- A fixed axle for the load roller at the tip of a pallet stacker's leg.
- Datum: the middle of the roller.
- Roller: runs on two bearings of 20 mm bore, 14 mm wide, centred 28 mm to each side.
- Supports: two steel plates with 20 mm reamed holes, from 38 to 50 mm out on each side.
- Fork ribs pass 55 mm out on each side when the forks come down.
- A 5 mm spring pin crosses the axle in the middle of one support, 44 mm out. The axle must neither turn nor wander.
- Load: 7.5 kN standing on the roller, with shocks of three times that at floor joints.
- Wet dust from the floor reaches it. The roller is changed in service.
- Two per truck, 600 a year.

The bearings fix the diameter, so what remains is the material and how the axle is held. Half the load acts 16 mm from the middle of each support: 3,750 × 16 / 785 = 76 MPa. A shock of three times that brings 229 MPa, which is just over the yield of S235 at this thickness, 225 MPa. I take 42CrMo4, quenched and tempered as sold, and turn it between chuck and centre.

The axle is plain, 19.98 mm in diameter, so it slides through supports and bearings by hand. At 100 mm long it ends flush with the supports and 5 mm short of the passing ribs. Chamfers of 1 mm lead it in.

One 5 mm cross hole takes the pin, which stops both turning and sliding. It lies 44 mm from the middle, inside the support, where the bending has almost gone. A hole under the roller would weaken the most loaded part. The axle is blackened, since paint would spoil the fit. Blackening alone hardly resists rust: in wet dust the axle would seize in its supports and bearings, and the roller could not be changed. So I have the axle fitted with a coat of waterproof grease over its whole length, which fills the narrow gaps in supports and bearings and keeps the water out. It is wiped clean and greased afresh at each change of roller.

The part in CadQuery (millimetres):

```python
"""Load axle."""

import cadquery as cq

LEG_W = 100
LEG_CHEEK_T = 12
AXLE_D = 20

# fitted with waterproof grease, afresh at each change of roller
axle = (
    cq.Workplane("XY")
    .circle((AXLE_D - 0.02) / 2)
    .extrude(LEG_W / 2, both=True)
    .edges("%CIRCLE")
    .chamfer(1)
)

cross_hole = (
    cq.Workplane("YZ", origin=(0, 0, (LEG_W - LEG_CHEEK_T) / 2))
    .circle(5 / 2)
    .extrude(AXLE_D, both=True)
)

result = axle.cut(cross_hole)
```
